Design the rear housing of a two-lens camera. Origin: the crossing of the gimbal's axes; lenses look along +z.

- The front's spigot, centred at x -14.5, is 54.8 x 36.8, with corners of radius 1.9, from z 7.3 to 8.7. Below that, down to z 6, it is 53.4 x 35.4, with corners of radius 1.2, and carries a 1 mm O-ring. Its shoulder is at z 8.7.
- The front must clamp a 1.6 mm board, 54.4 x 36.4, under z 6. M2 x 20 screws enter the front at x -37.5 and 8.5, y ±15.
- A video processor, 34 x 29 x 5, needs M2 screws at (-27.5, -3) and (-1.5, -3). Its card enters from -y at x -14.5, 3.5 above the outer back. A silicone plug, 13 x 1.6, shuts the card's slot; its bead snaps behind a 2 mm wall.
- Three leads enter the back at (-37, 0), sealed in a grommet for a 6 mm hole in a 1.5 panel.

It sheds 8 W, keeps dust out, and turns within 35 of the x axis, below x 19. Make 150 a year.

Eight watts in a closed box calls for metal walls that are also the heat sink, so I mill it from 6061-T6.

It measures 59 x 41, from z -18 to 8.5, with 2 mm walls and a 1.5 floor that suits the grommet. Its corners turn within 28 mm. The processor sits on the floor. Seventy-two grooves, 1.5 wide and 0.8 deep, add about 2,400 mm² to the sides.

In still air the grooves hardly help. With its front on, the camera has about 11,000 mm² of outside, which sheds some 12 W/m²K, so 8 W would warm it by about 60 K: on the ground it would get too hot to touch. I therefore ask the video processor's designer for a setting that holds the whole camera to 3 W, or about 23 K, whenever the motors are disarmed, after a landing too. In air at 25 °C the housing then settles at about 48 °C, which a hand can bear. The setting needs nothing of the housing's shape.

The mouth is 55 x 37, so the O-ring's 0.8 gap squeezes it 20%. A lead-in, 0.8 deep at 20 degrees, keeps the rim from cutting the ring. Behind a groove that leaves 0.9 of wall, the thinnest place.

The board rests on the tops of four corner posts, at z 4.4. The rim stays 0.2 short of the front's shoulder, so the screws clamp the board and not the rim. They run up through the posts, with heads sunk 8 mm. The card's slot, 13 x 1.6, lies below the grooves.

CAD program (FreeCAD, mm):

```python
"""Camera body."""

import math
import FreeCAD as App
import Part
from FreeCAD import Vector

CLEAR = {2: 2.2, 2.5: 2.7, 3: 3.4}
BOARD_T = 1.6
CAMERA_X, CAMERA_W, CAMERA_L, CAMERA_R = -14.5, 59, 41, 3
CAMERA_BACK = -18
CAMERA_SPLIT = 6
CAMERA_WALL = 2
CAMERA_FLOOR = 1.5
CAMERA_POST_D = 6.4
CAMERA_SCREW_Z = -10
CAMERA_RIM = 8.5
SEAL_LEAD_IN, SEAL_LEAD_ANGLE = 0.8, 20  # the mouth's lead-in for the front's O-ring (ISO 3601-2), with its edges rounded by tumbling; the front's spigot enters the straight bore below it
CAMERA_SCREWS = [(x, y) for x in (-37.5, 8.5) for y in (-15, 15)]
RIB_PITCH, RIB_GAP, RIB_DEPTH, RIB_FROM, RIBS_LONG, RIBS_SHORT = 2.4, 1.5, 0.8, -12, 22, 14
CAMERA_GROMMET = (-37, 0)
CARD_SLOT = (13, 1.6)
CARD_Z = -14.5
PROCESSOR = dict(at=(CAMERA_X, -3), w=34, l=29, h=5, holes=[(-13, 0), (13, 0)])
RUBBER_GROMMET_HOLE = 6  # hole in the panel


def window(x, y, width, length, radius, z):
    """A rounded rectangle's wire, centred on x, y."""
    arcs = []
    for k, (sx, sy) in enumerate([(1, 1), (-1, 1), (-1, -1), (1, -1)]):
        centre = Vector(x + sx * (width / 2 - radius), y + sy * (length / 2 - radius), z)
        arcs.append(Part.makeCircle(radius, centre, Vector(0, 0, 1), 90 * k, 90 * k + 90))
    edges = []
    for arc, following in zip(arcs, arcs[1:] + arcs[:1]):
        edges += [arc, Part.LineSegment(arc.Vertexes[-1].Point, following.Vertexes[0].Point).toShape()]
    return Part.Wire(edges)


def raised(wire, height):
    return Part.Face(wire).extrude(Vector(0, 0, height))


def slot(length, width, depth):
    """A slot along x, from z = 0 down to the depth."""
    r = width / 2
    a = length / 2 - r
    z = -depth
    wire = Part.Wire([
        Part.LineSegment(Vector(-a, -r, z), Vector(a, -r, z)).toShape(),
        Part.Arc(Vector(a, -r, z), Vector(a + r, 0, z), Vector(a, r, z)).toShape(),
        Part.LineSegment(Vector(a, r, z), Vector(-a, r, z)).toShape(),
        Part.Arc(Vector(-a, r, z), Vector(-a - r, 0, z), Vector(-a, -r, z)).toShape(),
    ])
    return raised(wire, depth)


def holes(z, d, depth, points):
    """Holes that go down from that height."""
    return [Part.makeCylinder(d / 2, depth, Vector(x, y, z - depth)) for x, y in points]


def unit_holes(unit):
    return [(unit["at"][0] + x, unit["at"][1] + y) for x, y in unit["holes"]]


def camera_outline(z, inset):
    """The mouth's outline, inset from the body's sides."""
    return window(CAMERA_X, 0, CAMERA_W - 2 * inset, CAMERA_L - 2 * inset, 2 + CAMERA_WALL - inset, z)


def at_post(point):
    """True where a corner post meets a wall."""
    return abs(abs(point.x - CAMERA_X) - CAMERA_W / 2 + CAMERA_WALL) < 0.01 or abs(abs(point.y) - CAMERA_L / 2 + CAMERA_WALL) < 0.01


def camera_room(z, height, inset):
    """The camera's inside, with a post in each corner."""
    width, length = CAMERA_W - 2 * inset, CAMERA_L - 2 * inset
    # the clear width and length between the posts
    between_x = 2 * (CAMERA_SCREWS[-1][0] - CAMERA_X) - CAMERA_POST_D
    between_y = 2 * CAMERA_SCREWS[-1][1] - CAMERA_POST_D
    room = Part.makeBox(width, between_y, height, Vector(CAMERA_X - width / 2, -between_y / 2, z))
    room = room.fuse(Part.makeBox(between_x, length, height, Vector(CAMERA_X - between_x / 2, -length / 2, z)))
    room = room.removeSplitter()
    upright = [e for e in room.Edges if e.BoundBox.ZLength > height / 2]
    room = room.makeFillet(CAMERA_POST_D / 2, [e for e in upright if not at_post(e.CenterOfMass)])
    upright = [e for e in room.Edges if e.BoundBox.ZLength > height / 2]
    return room.makeFillet(3.1, [e for e in upright if at_post(e.CenterOfMass)])


def groove_places(count):
    return [(k - (count - 1) / 2) * RIB_PITCH for k in range(count)]


def camera_sides():
    """Each ribbed side: its placement (x along it, y up, z outward) and its number of grooves."""
    sides = [((0, -1), CAMERA_L, RIBS_LONG), ((0, 1), CAMERA_L, RIBS_LONG), ((-1, 0), CAMERA_W, RIBS_SHORT), ((1, 0), CAMERA_W, RIBS_SHORT)]
    return [
        (App.Placement(Vector(CAMERA_X + x * size / 2, y * size / 2, 0),
                       App.Rotation(Vector(-y, x, 0), Vector(0, 0, 1), Vector(x, y, 0), "ZXY")), count)
        for (x, y), size, count in sides
    ]


seat, floor = CAMERA_SPLIT - BOARD_T, CAMERA_BACK + CAMERA_FLOOR
body = raised(window(CAMERA_X, 0, CAMERA_W, CAMERA_L, CAMERA_R, CAMERA_BACK), CAMERA_RIM - CAMERA_BACK)

bore_top = CAMERA_RIM - SEAL_LEAD_IN
mouth = raised(camera_outline(seat, CAMERA_WALL), bore_top - seat)
lead_in = Part.makeLoft([
    camera_outline(bore_top, CAMERA_WALL),
    camera_outline(CAMERA_RIM, CAMERA_WALL - SEAL_LEAD_IN * math.tan(math.radians(SEAL_LEAD_ANGLE))),
], True, True)
body = body.cut(mouth.fuse(lead_in))
body = body.cut(camera_room(floor, seat - floor, CAMERA_WALL)).removeSplitter()

grooves = []  # cooling ribs
for place, count in camera_sides():
    for u in groove_places(count):
        upright = App.Placement(Vector(u, RIB_FROM + 15, 0), App.Rotation(Vector(0, 0, 1), 90))
        grooves.append(slot(30, RIB_GAP, RIB_DEPTH).transformed((place * upright).toMatrix()))
body = body.cut(grooves)

body = body.cut(holes(seat, CLEAR[2], seat - CAMERA_BACK, CAMERA_SCREWS))
body = body.cut(holes(CAMERA_SCREW_Z, 4.2, CAMERA_SCREW_Z - CAMERA_BACK, CAMERA_SCREWS))
body = body.cut(holes(floor, CLEAR[2], CAMERA_FLOOR, unit_holes(PROCESSOR)))
body = body.cut(holes(floor, RUBBER_GROMMET_HOLE, CAMERA_FLOOR, [CAMERA_GROMMET]))

card_place = camera_sides()[0][0] * App.Placement(Vector(0, CARD_Z, 0), App.Rotation())
body = body.cut(slot(*CARD_SLOT, CAMERA_WALL + 1).transformed(card_place.toMatrix()))

result = body.removeSplitter()
Part.show(result)
```
